The nose of a drone has two white LED strips under a 1.2 mm white lens, and an opaque cover over that lens must shape the light and finish the nose flush. The lens also rises into the cover's window, to 0.1 mm below the outer surface. Lens and cover share a seat 2.4 mm deep whose outer-surface corners, as (±x, behind, above) from its front tip in mm, are 1 (0, 25.5, 24.7), 2 (16.5, 28.5, 25.7), 3 (27, 49, 34), 4 (29, 83.5, 40), 5 (36.3, 86.5, 35.2), 6 (37.8, 57.5, 27.7), 7 (12.4, 2, 0.5) and 8 (0, 0, 0), with folds close to the lines 2-7 and 3-6. Each strip is 5 mm wide and runs from (31, 51 behind) to (18, 23 behind), a 2.2 mm tapping screw with a 4.2 mm head enters square to the front face 5.5 mm behind the tip, and 50 a year must stand sun and dust.

The cover is a thin folded mask whose visible face matters most. I print it in black resin with that face up, so no support marks show and the narrow strips beside the windows come out clean. Plain resin turns brittle in the sun, so the visible face gets a thin coat of UV-blocking matt lacquer before the cover is glued.

The seat leaves 1.2 mm of thickness over the lens. The outline is 0.25 mm smaller than the seat on every side, so it drops in despite small print errors.

One window runs across the nose and along both sides, above the LED strips. On each side a black tongue, about 0.7 mm wide at its end, lies over the strip and parts the light into two bands. The tongues are fragile until the cover is glued to the lens, which then backs them.

The nose screw passes a 2.4 mm hole, with a 90° countersink for its head, 4.6 mm wide at the face. It clamps cover and lens at the front, where the airflow meets the edge. A round head 1.8 mm high would stand 1.5 mm proud in a recess 0.3 mm deep, and still 0.6 mm in one right through the cover, so I use a countersunk 2.2 mm tapping screw. Its 4.2 mm head sinks 0.2 mm below the middle of the nose, whose face falls 0.17 mm toward the head's sides, so the nose is flush there. The countersink takes 1.1 of the 1.2 mm, and the screw is tightened lightly, since its cone can split the resin.

CAD program (FreeCAD, mm):

```python
"""Headlight bezel: the cover, placed as on the drone. +y is forward and z up; the brief's front tip is at (0, 171, 71.4)."""

import math
import FreeCAD as App
import Part
from FreeCAD import Vector

SIDES = (1, -1)
CROWN_FACETS = [
    [(0, 66, 121.5), (0, 124, 106.5), (20, 124, 106.5)],
    [(0, 144, 97), (0, 124, 106.5), (20, 124, 106.5)],
    [(0, 145, 96.5), (16.5, 142, 97.5), (0, 175.5, 67)],
    [(23, 80, 117.5), (25.5, 124, 106), (39, 114, 98)],
    [(25.5, 124, 106), (39, 114, 98), (13.5, 170, 71.5)],
]
BEZEL = [(0, 145.5), (16.5, 142.5), (27, 122), (29, 87.5), (36.3, 84.5), (37.8, 113.5), (12.4, 169), (0, 171)]
LAMP_WINDOW = [(0, 150), (16, 147), (29.8, 119.5), (31, 100), (34.4, 98.5), (35.4, 115), (12, 166), (4, 167), (9.5, 158.5), (15.6, 155), (30.2, 123.5),
    (29.2, 123.5), (15.9, 150.8), (0, 154)]
BEZEL_T = 1.2
NOSE_SCREW = Vector(0, 165.5, 76.3)
NOSE_SCREW_DIR = Vector(0, 0.7, 0.72).normalize()


def both_halves(half):
    """A whole outline from its right half."""
    return half + [(-x, y) for x, y in reversed(half) if x]


def sided(point, side):
    return Vector(side * point[0], point[1], point[2])


def facet_plane(corners, side, inside):
    """A point on the facet and its outward normal."""
    a, b, c = (sided(p, side) for p in corners)
    normal = (b - a).cross(c - a).normalize()
    return a, normal if normal.dot(a - Vector(*inside)) > 0 else -normal


def faceted(facets, inside, y, z, wall=0):
    """The block that the facets and their mirror images enclose round the point inside, each set in by wall, between the limits y and z."""
    block = Part.makeBox(120, y[1] - y[0], z[1] - z[0], Vector(-60, y[0], z[0]))
    for corners in facets:
        for side in SIDES:
            origin, normal = facet_plane(corners, side, inside)
            origin = origin - normal * wall
            if any(normal.dot(v.Point - origin) > 1e-4 for v in block.Vertexes):
                # a cylinder wide enough to take all that lies outside the facet
                block = block.cut(Part.makeCylinder(300, 300, origin, normal))
    return block


def crown(depth):
    """All that lies deeper than depth under the outer surface of the nose."""
    return faceted(CROWN_FACETS, (0, 100, 90), (60, 180), (50, 125), depth)


def grown(outline, margin):
    """The outline with every side moved out by margin."""
    points = [Vector(x, y, 0) for x, y in outline]
    sides = list(zip(points, points[1:] + points[:1]))
    turn = math.copysign(1, sum(a.cross(b).z for a, b in sides))
    normals = [(b - a).cross(Vector(0, 0, turn)).normalize() for a, b in sides]
    return [p + (m + n) * (margin / (1 + m.dot(n))) for p, m, n in zip(points, normals[-1:] + normals, normals)]


def prism(outline, start, end, grow=0):
    """An outline in XY, grown by a margin and extruded from z = start to end."""
    points = [p + Vector(0, 0, start) for p in grown(outline, grow)]
    face = Part.Face(Part.makePolygon(points + points[:1]))
    return face.extrude(Vector(0, 0, end - start))


part = prism(both_halves(BEZEL), 66, 120, -0.25)
part = part.common(crown(0))  # the visible face, lacquered against the sun
part = part.cut(crown(BEZEL_T))
part = part.cut(prism(both_halves(LAMP_WINDOW), 60, 120, 0.15))

screw_top = NOSE_SCREW + NOSE_SCREW_DIR * 0.57  # starts 0.3 above the face, where the countersink is 4.6 wide
hole = Part.makeCylinder(1.2, 5, screw_top, -NOSE_SCREW_DIR)
countersink = Part.makeCone(2.6, 1.2, 2.6 - 1.2, screw_top, -NOSE_SCREW_DIR)
part = part.cut(hole.fuse(countersink))

result = part.removeSplitter()
Part.show(result)
```
